800 a year are needed, four to a robot, to clamp a taper roller bearing's inner ring endwise on a 35 mm pivot pin. The pin stops 0.5 mm short of the ring's end face and is pulled up by an M12 screw on its axis. The bearing allows contact up to 41 mm diameter, beyond which its cage runs. A closed cap leaves a space 55 mm wide and 9 mm high over the ring's end face, screw head included. The pivot is packed with grease.

With 9 mm of height, a normal M12 head doesn't fit on top of any useful washer. So the screw is countersunk, and the washer is made thick enough to swallow it: 8 mm, with a 90° seat that opens from the 13.5 mm hole to 26.9 mm. About 1.3 mm of straight hole remains below the cone, and the flush head clears the cap by 1 mm.

The outside is 41 mm, the most that the bearing allows, which reaches 3 mm past the ring's bore. The washer's 0.5 mm chamfer and the ring's own corner of about 1 mm leave some 1.5 mm of that in contact, from 37 to 40 mm diameter, or about 180 mm². Even 50 kN from the screw presses on it with only about 280 MPa, which C45 bears. As the pin ends 0.5 mm short, all the clamping force goes into the ring.

It is turned from C45 bar and blackened. Nothing rubs on it, so it isn't hardened.

The model, in CadQuery:

```python
"""Pivot washer."""

import cadquery as cq

CLEARANCE = {3: 3.4, 4: 4.5, 5: 5.5, 6: 6.6, 8: 9, 10: 11, 12: 13.5, 16: 18}
bolt = 12
washer, washer_t = 41, 8
edge = 0.5


def sunk_head(m):
    return 2.24 * m  # ISO 10642


result = (
    cq.Workplane("XY")
    .circle(washer / 2)
    .extrude(washer_t)
    .faces("<Z or >Z")
    .edges()
    .chamfer(edge)
    .faces(">Z")
    .workplane(origin=(0, 0, washer_t))
    .cskHole(CLEARANCE[bolt], sunk_head(bolt), 90)
)
```
